Large gear of a spur stage that drives a robot's hollow roll reducer. Little play matters more than silence.

Datum: end face of the reducer's input sleeve, z = 0, with +z away from the reducer.
- Sleeve: flange Ø116, bore Ø66, six M6 threads on Ø98, the first at 30°.
- Pinion: module 2, 25 teeth, 20°, thinned 0.04 mm, from z = -6 to 18, on centres of 106 mm.
- Support bearing: 75 x 95 x 10, from z = 18; its outer ring sits in the housing.
- A Ø60 cable tube, which turns with the reducer's output, passes through the middle.
- The housing leaves a radius of 90 round the gear.

The pinion's motor gives 9.6 N m, 24 N m at peak, and turns at up to 3,000 rpm. The gear runs in grease. 300 a year are needed.

Centres of 106 mm with module 2 call for 81 teeth, a ratio of 3.24. The tip diameter is 166 mm, which fits the room.

At peak the gear takes 24 × 3.24 = 78 N m, or 78 / 0.081 = 960 N at the teeth. On a 20 mm face that is about 960 / (20 × 2 × 0.43) = 56 MPa at the root. Quenched and tempered 42CrMo4 carries this easily, so the blank is bought in that state and needs no hardening afterwards that could distort it.

It is turned, ground on its pilot and journal, and hobbed last, so the teeth run true to both. Each tooth is thinned by 0.04 mm, as on the pinion.

A Ø116 recess, 4 mm deep, centres it on the sleeve. The six M6 heads sink 7 mm into the far face, because the bearing begins only 2 mm beyond it. The journal is Ø75, with an Ø81 shoulder that touches only the inner ring. The Ø66 bore continues the sleeve's and clears the cable tube by 3 mm.

CAD program (FreeCAD, mm):

```python
"""Axis 4 wheel. Here z = 0 is its face toward the reducer, which lies at z = -4 from the sleeve's end face; +z points away from the reducer."""

import math
import FreeCAD as App
import Part
from FreeCAD import Vector

UP = Vector(0, 0, 1)
STOCK = 3  # the screw holes are cut so far beyond what the screws clamp

# M6 screws, ISO 4762
clear = 6.6
sink = 11  # counterbore
grip = 9  # what it clamps

module = 2
wheel = 81
width = 20  # of the wheel's teeth
flange = 116  # of the reducer's input sleeve
screw_circle = 98
sleeve_bore = 66
bearing_bore, bearing_width = 75, 10

WHEEL_SCREWS = 6
WHEEL_SEAT = 4
WHEEL_STEP = 2
BACKLASH, PRESSURE_ANGLE, GEAR_CHAMFER = 0.04, 20, 0.5  # the first comes off each tooth's thickness


def polar(r, angle):
    return Vector(r * math.cos(math.radians(angle)), r * math.sin(math.radians(angle)), 0)


def circle(d, count):
    return [polar(d / 2, 180 / count + 360 * k / count) for k in range(count)]


def teeth(module, count):
    """The outline of an involute spur gear, with a tooth on +x."""
    pitch, angle = module * count / 2, math.radians(PRESSURE_ANGLE)
    base, tip, root = pitch * math.cos(angle), pitch + module, pitch - 1.25 * module

    def half(r):
        roll = math.acos(min(base / r, 1))
        return math.degrees((math.pi * module / 2 - BACKLASH) / (2 * pitch) + math.tan(angle) - angle - math.tan(roll) + roll)

    # the root lies outside the base circle, so the flanks run right down to it
    flank = [root, root + 0.4 * (tip - root), tip]
    edges = []
    for k in range(count):
        at = 360 * k / count
        rising = [polar(r, at - half(r)) for r in flank]
        falling = [polar(r, at + half(r)) for r in reversed(flank)]
        following = polar(root, at + 360 / count - half(root))
        edges += [
            Part.Arc(*rising).toShape(),
            Part.LineSegment(rising[-1], falling[0]).toShape(),
            Part.Arc(*falling).toShape(),
            Part.LineSegment(falling[-1], following).toShape(),
        ]
    return Part.Face(Part.Wire(edges))


step = width + WHEEL_STEP
top = step + bearing_width - 1
tip = module * (wheel + 2) / 2
shoulder = (bearing_bore + 6) / 2
c = GEAR_CHAMFER

# The rim's chamfers run on past the tips of the teeth
outside = [
    (tip - c, 0), (tip + 1, c + 1), (tip + 1, width - c - 1), (tip - c, width),
    (shoulder, width), (shoulder, step - c), (shoulder - c, step),
    (bearing_bore / 2, step), (bearing_bore / 2, top - c), (bearing_bore / 2 - c, top),
]
bore = [
    (flange / 2 + c, 0), (flange / 2, c), (flange / 2, WHEEL_SEAT),
    (sleeve_bore / 2 + c, WHEEL_SEAT), (sleeve_bore / 2, WHEEL_SEAT + c),
    (sleeve_bore / 2, top - c), (sleeve_bore / 2 + c, top),
]

# Drawn on -x, so that the seam falls in a gap between two teeth
points = [Vector(-r, 0, z) for r, z in outside + bore[::-1]]
blank = Part.Face(Part.makePolygon(points + points[:1])).revolve(Vector(0, 0, 0), UP, 360)

toothed = teeth(module, wheel)
toothed.translate(Vector(0, 0, -1))
gear = blank.common(toothed.extrude(UP * (top + 2)))

# Wheel screws
head_seat = WHEEL_SEAT + grip
for spot in circle(screw_circle, WHEEL_SCREWS):
    start = WHEEL_SEAT - STOCK
    gear = gear.cut(Part.makeCylinder(clear / 2, width + 1 - start, spot + UP * start))
    gear = gear.cut(Part.makeCylinder(sink / 2, width + 1 - head_seat, spot + UP * head_seat))

result = gear
Part.show(result)
```
